In the battery bay of a toy, this part joins the plus end of one AA cell to the minus end of the next. From the middle of its lower edge on the bay's floor, the cells' axes lie 7.3 mm to either side and 7.4 mm up. It slides down behind lipped guides that stand 24.6 mm apart at the floor and leave 0.4 mm of thickness against the end wall. The floor is 1.6 mm thick, with a slit of 3.2 × 1 mm under each cell. At the minus end a coil spring with an inside diameter of 4 mm is soldered on, and presses with 3 to 4 N. The current is 0.3 A, and 0.8 A as the motor starts. Two a toy make 200,000 a year; children's cells leak and get changed often.

The guides leave 0.4 mm, so a strip of 0.3 mm slides in freely. The plate is 24.6 mm wide, to fill the space between them, and 11.6 mm high. Its upper corners have a 3 mm radius.

Each cell gets the same dimple, 0.6 mm high and 2.6 mm across the top. At the plus end it meets the cell's nub. At the minus end its 3.8 mm base centres the spring for soldering. With two equal dimples the plate has no left or right hand.

Below, two tags 3 mm wide pass through the slits and are folded under the floor, which stops the plate from lifting when a cell is pulled out. No lead is soldered here, so the tags have no holes.

DC01 steel bends sharply without cracking and is cheap. A die stamps outline and dimples. Nickel plating takes solder and slows corrosion from leaking cells.

CAD program (FreeCAD, mm):

```python
"""Bridge contact."""

import math
import FreeCAD as App
import Part
from FreeCAD import Vector

WALL = 1.6
CELL_Y = 22
CELL_PITCH = 14.6
BAY_FLOOR = 14.6
CONTACT_T, CONTACT_W, CONTACT_H, CONTACT_R, DIMPLE_D, DIMPLE_H = 0.3, 10, 11.6, 3, 2.6, 0.6
TAG_W = 3
TAG_FOLD = 4
TAG_BEND_R = 0.3
CONTACT_AXIS = CELL_Y - BAY_FLOOR


def folded_tag(x):
    """A tag centred on x, running out from the plate's edge and folded upward."""
    side = x - TAG_W / 2
    outer = under - CONTACT_T
    bend_y, bend_z = under + TAG_BEND_R, CONTACT_T + TAG_BEND_R
    outer_mid = (TAG_BEND_R + CONTACT_T) * math.sqrt(0.5)
    inner_mid = TAG_BEND_R * math.sqrt(0.5)

    def point(y, z):
        return Vector(side, y, z)

    edges = [
        Part.LineSegment(point(0, 0), point(bend_y, 0)).toShape(),
        Part.Arc(point(bend_y, 0), point(bend_y - outer_mid, bend_z - outer_mid), point(outer, bend_z)).toShape(),
        Part.LineSegment(point(outer, bend_z), point(outer, TAG_FOLD)).toShape(),
        Part.LineSegment(point(outer, TAG_FOLD), point(under, TAG_FOLD)).toShape(),
        Part.LineSegment(point(under, TAG_FOLD), point(under, bend_z)).toShape(),
        Part.Arc(point(under, bend_z), point(bend_y - inner_mid, bend_z - inner_mid), point(bend_y, CONTACT_T)).toShape(),
        Part.LineSegment(point(bend_y, CONTACT_T), point(0, CONTACT_T)).toShape(),
        Part.LineSegment(point(0, CONTACT_T), point(0, 0)).toShape(),
    ]
    return Part.Face(Part.Wire(edges)).extrude(Vector(TAG_W, 0, 0))


width = CONTACT_W + CELL_PITCH

cells, under, r = [-CELL_PITCH / 2, CELL_PITCH / 2], -WALL - 0.02, DIMPLE_D / 2

plate = Part.makeBox(width, CONTACT_H, CONTACT_T, Vector(-width / 2, 0, 0))
corners = [e for e in plate.Edges if e.Length < CONTACT_T + 0.01 and e.CenterOfMass.y > CONTACT_H - 0.01]
plate = plate.makeFillet(CONTACT_R, corners)

for x in cells:
    dimple = Part.makeCone(r + DIMPLE_H, r, DIMPLE_H, Vector(x, CONTACT_AXIS, CONTACT_T))
    hollow = Part.makeCone(r + DIMPLE_H, r, DIMPLE_H, Vector(x, CONTACT_AXIS, 0))
    plate = plate.fuse(dimple).cut(hollow)
    plate = plate.fuse(folded_tag(x)).removeSplitter()

result = plate
Part.show(result)
```
